- Clamps a propeller onto an upper rotor of a cargo drone. Three of the six upper rotors get this cap as a mark, so it must be told from a flat cap by eye and by touch.
- Sits on a carbon propeller hub, 36 mm across and 8 mm thick.
- Four M3 x 20 button-head screws on a 22 mm circle go through cap and hub into the motor, and need at least 8 mm of thread there. Heads are 5.7 mm across.
- Nothing stands above it.
- Load: up to 88 N of thrust pulling the propeller against the cap; 4 N·m of torque; spins at up to 4,400 rpm.
- Yearly number: 60.

At 4,400 rpm the cap has to run true, so it is a round part turned from 6061 bar, with the four holes drilled on their circle. It is left bright.

The flange is 30 mm across and 3 mm thick. With the 8 mm hub that leaves 20 - 11 = 9 mm of screw in the motor. Thrust puts only 88 / 4 = 22 N on each screw.

The dome makes the mark. It rises to 11 mm and is 15 mm across at its foot. The screw heads reach in to 11 - 2.85 = 8.15 mm from the axis, so they clear the foot by 0.65 mm. Its top is bevelled, which leaves no sharp rim for the hand that turns the blades.

The model, in build123d:

```python
"""Domed cap."""

from math import cos, radians, sin
from build123d import *

M3_CLEAR = 3.4
PROP_PCD = 22
PROP_CAP_D = 30
PROP_CAP_T = 3
DOME_D = 14
DOME_H = 11
UP = (Align.CENTER, Align.CENTER, Align.MIN)


def polar(r, angle, across=0):
    """The point r out along angle, and across to the left of that line."""
    a = radians(angle)
    return r * cos(a) - across * sin(a), r * sin(a) + across * cos(a)


def four(radius):
    return [polar(radius, 45 + 90 * k) for k in range(4)]


def turned(*outline):
    """The solid that an outline of (radius, z) gives about Z."""
    with BuildPart() as part:
        with BuildSketch(Plane.XZ):
            Polygon(*outline, align=None)
        revolve(axis=Axis.Z)
    return part.part


def prop_cap(*crown):
    with BuildPart() as part:
        r = PROP_CAP_D / 2
        add(turned((0, 0), (r, 0), (r, PROP_CAP_T - 0.6), (r - 0.6, PROP_CAP_T), *crown))
        with Locations(*four(PROP_PCD / 2)):
            Cylinder(M3_CLEAR / 2, PROP_CAP_T, align=UP, mode=Mode.SUBTRACT)
    return part.part


r = DOME_D / 2

result = prop_cap((r + 0.5, PROP_CAP_T), (r, DOME_H - 3), (r - 2.5, DOME_H), (0, DOME_H))
```
